Needed: the metal body of a driven wheel for an indoor site robot.

- A urethane tyre is cast onto it: 100 mm outside, 4 mm thick, 14 mm wide. It must not creep or slide off sideways.
- The axle ends in a flange of 32 mm with a centring spigot of 14 mm, 2 mm high, and six M4 threads on a 24 mm circle.
- The tyre's middle plane lies 1 mm outboard of the flange's face. The flange is 7 mm thick, and a fixed gear housing begins 12 mm inboard of its face.
- The wheel comes off from outside without opening the gear housing.
- Loads: 1,500 N radially in a knock, and 3.5 N m of drive torque.
- Low mass; dust and grit.
- 12 a year, so no casting dies.

The tyre has to run true to the axle, so rim and centring bore are turned from one sawn disc of 6061-T6, and the holes are then drilled on the mill.

The rim is 92 mm across and 14 mm wide. A groove 6 mm wide and 1 mm deep fills with urethane and locks the tyre sideways. It is a plain ring, so it does not keep the tyre from creeping round the rim; a bond does. After drilling, the rim is blasted and coated with a bonding agent for urethane, with the rest of the wheel masked, and then the tyre is cast. 3.5 N m shears the bond with 3.5 / 0.046 = 76 N on 4,000 mm², or 0.02 MPa, and a sound bond bears over 2 MPa. Both faces are dished to leave a 6 mm web. The inner dish lets the axle's flange reach in, so the tyre sits almost over the joint.

A 14 mm recess, 2.5 mm deep, takes the 2 mm spigot without bottoming. Six 4.5 mm holes pass the M4 screws from outside. At 3.5 N m each screw carries 3.5 / (6 × 0.012) = 49 N.

Six holes of 17.5 mm on a 55 mm circle save 23 g and stay clear of the flange. The web between them is 10 × 6 mm. Even if one took the whole knock, it would see 1,500 / 60 = 25 MPa of compression. The tyre's middle plane lies 2 mm inboard of the web's, which adds 1,500 × 2 / (10 × 6² / 6) = 50 MPa of bending. The sum, 75 MPa, is under a third of the alloy's yield of 240 MPa.

The part in CadQuery (millimetres):

```python
"""Wheel. It turns about z, which points outboard; z = 0 is the steering axis, 49 mm inboard of the axle flange's face."""

import math
import cadquery as cq

EDGE = 0.4  # chamfer at the mouth of the centring recess
CLEAR = {3: 3.4, 4: 4.5, 5: 5.5, 6: 6.6, 8: 9}
WHEEL_D, WHEEL_WIDTH, TREAD = 100, 14, 4
TREAD_KEY = (6, 1)  # width and depth of the groove that keeps the tread on the rim
OFFSET = WHEEL_D / 2  # from the steering axis to the tyre's middle plane
WHEEL_WEB = (49, 55)  # along the axle, from the steering axis
WHEEL_DISH, WHEEL_DRAFT = 82, 2
WHEEL_HOLE, WHEEL_HOLE_CIRCLE, WHEEL_SCREW_CIRCLE, WHEEL_HOLES = 17.5, 55, 24, 6
HUB_PILOT = 14
HUB_PILOT_HEIGHT = 2


def circle_of(diameter, count, start=0):
    """Evenly spaced places on a pitch circle."""
    return [(diameter / 2 * math.cos(a), diameter / 2 * math.sin(a)) for a in (math.radians(start + 360 * n / count) for n in range(count))]


WHEEL_SCREWS = circle_of(WHEEL_SCREW_CIRCLE, WHEEL_HOLES, 180 / WHEEL_HOLES)
WHEEL_FACES = (OFFSET - WHEEL_WIDTH / 2, OFFSET + WHEEL_WIDTH / 2)
RIM = WHEEL_D - 2 * TREAD  # blasted and coated with bonding agent before the tread is cast, so that it can't creep
WHEEL_OUTSIDE = [(RIM, WHEEL_FACES[0]), (RIM, WHEEL_FACES[1])]
WHEEL_GROOVE = (RIM - 2 * TREAD_KEY[1], OFFSET - TREAD_KEY[0] / 2, OFFSET + TREAD_KEY[0] / 2)
WHEEL_BACK = [(WHEEL_DISH + WHEEL_DRAFT, WHEEL_FACES[0]), (WHEEL_DISH, WHEEL_WEB[0]), (HUB_PILOT + 2 * EDGE, WHEEL_WEB[0]), (HUB_PILOT, WHEEL_WEB[0] + EDGE), (HUB_PILOT, WHEEL_WEB[0] + HUB_PILOT_HEIGHT + 0.5)]
WHEEL_FRONT = [(WHEEL_DISH + WHEEL_DRAFT, WHEEL_FACES[1]), (WHEEL_DISH, WHEEL_WEB[1])]


def half_section(outside, inside):
    """The wire that is revolved about z; corners are (diameter, z)."""
    return cq.Workplane("XZ").polyline([(d / 2, z) for d, z in [*outside, *inside[::-1]]]).close()


def band(d0, d1, z0, z1):
    return half_section([(d1, z0), (d1, z1)], [(d0, z0), (d0, z1)])


wheel = (
    half_section(
        [*WHEEL_BACK[::-1], *WHEEL_OUTSIDE, *WHEEL_FRONT],
        [(0, WHEEL_BACK[-1][1]), (0, WHEEL_FRONT[-1][1])],
    )
    .revolve(360, (0, 0, 0), (0, 1, 0))
    .cut(band(WHEEL_GROOVE[0], WHEEL_D, *WHEEL_GROOVE[1:]).revolve(360, (0, 0, 0), (0, 1, 0)))
)
wheel = (
    wheel.copyWorkplane(cq.Workplane("XY", origin=(0, 0, WHEEL_WEB[1])))
    .pushPoints(circle_of(WHEEL_HOLE_CIRCLE, WHEEL_HOLES))
    .hole(WHEEL_HOLE)
    .pushPoints(WHEEL_SCREWS)
    .hole(CLEAR[4])
)

result = wheel
```
